On the forearm of a toy robot hand, a soft decorative hose ends near the top of the front cover and needs something to hold it there. A snap pin with a 4.8 mm shank already runs across the cover at that spot, and its last 8 mm are free for this piece; the lips at its tip need a recess to catch in. The hose is 4.94 mm in diameter. Its axis runs up the cover, square to the pin, and passes 8 mm in front of the pin's axis. A beam's face lies 4.1 mm to one side of the middle of the pin's free length. Children will tug the hose with perhaps 10 N. We make 30,000 kits a year with one in each.

Two holes at right angles, 8 mm apart, are all this needs, so the piece is a beam of two places, 15.4 mm long, 7.4 mm wide and 7.8 mm thick. The thickness leaves 0.2 mm to the beam beside it.

The first hole is 4.9 mm, with a recess at each face for the pin's lips. The second runs through the width. The hose is 0.04 mm larger than it, so the soft hose plugs in and stays by friction; how hard a tug it stands has to be tried. The end around that hole is rounded about the hole's own axis and keeps 1.25 mm of wall outside the bore at its tip.

It is ABS, moulded with the parting in mid-thickness and slides for the second hole.

CAD program (FreeCAD, mm):

```python
"""Cross block."""

import math

import FreeCAD as App
import Part
from FreeCAD import Vector

U = 8.0  # grid pitch
BEAM_W = 7.4
BEAM_T = 7.8
HOLE_D, RECESS_D, RECESS_H = 4.9, 6.0, 0.7
SEAM = 0.1
LEAD_IN = 0.4
DRAFT = 0.7
Z = Vector(0, 0, 1)
SLOPE = math.tan(math.radians(DRAFT))


def turned(*side):
    """A solid about Z from the (radius, z) points of its side."""
    points = [(0, side[0][1]), *side, (0, side[-1][1]), (0, side[0][1])]
    profile = Part.makePolygon([Vector(r, 0, z) for r, z in points])
    return Part.Face(profile).revolve(Vector(0, 0, 0), Z, 360)


def pin_hole(thick=BEAM_T):
    """What a pin hole takes out: the bore, and a recess at each end, in which a pin's lips can catch."""
    land, out = thick / 2 - RECESS_H, thick / 2 + SEAM / 2
    side = [(HOLE_D / 2, land - LEAD_IN / 2), (HOLE_D / 2 + LEAD_IN / 2, land), (RECESS_D / 2 - SEAM / 2, land), (RECESS_D / 2, out)]
    return turned(*[(r, -z) for r, z in reversed(side)], *side)


def slab(length, width, thick):
    """A bar with a round end about Z, with draft from the parting in its middle."""
    low, high = width / 2, width / 2 - thick / 2 * SLOPE
    round_end = Part.makeCone(low, high, thick / 2, Vector(0, 0, 0), Z, 180)
    round_end = round_end.rotated(Vector(0, 0, 0), Z, 90)
    section = Part.makePolygon([
        Vector(0, -low, 0),
        Vector(0, low, 0),
        Vector(0, high, thick / 2),
        Vector(0, -high, thick / 2),
        Vector(0, -low, 0),
    ])
    bar = Part.Face(section).extrude(Vector(length, 0, 0))
    half = round_end.fuse(bar)
    return half.fuse(half.mirror(Vector(0, 0, 0), Z)).removeSplitter()


thick = BEAM_T
width = BEAM_W
length = U

part = slab(length + (U + 1) / 2, width, thick)

# this end is round about its own hole
ellipse = Part.Ellipse(Vector(length, 0, thick / 2), Vector(length + BEAM_W / 2, 0, 0), Vector(length, 0, 0))
around = Part.makePolygon([
    Vector(length, 0, -thick / 2),
    Vector(length, 0, -U),
    Vector(length + U, 0, -U),
    Vector(length + U, 0, U),
    Vector(length, 0, U),
    Vector(length, 0, thick / 2),
])
waste = Part.Face(Part.Wire([ellipse.toShape(0, math.pi)] + around.Edges))
part = part.cut([waste.extrude(Vector(0, way * U, 0)) for way in (1, -1)])

# one hole through the thickness, one through the width
across = pin_hole().rotated(Vector(0, 0, 0), Vector(1, 0, 0), 90)
across.translate(Vector(length, 0, 0))
part = part.cut(pin_hole(thick)).cut(across)

result = part
Part.show(result)
```
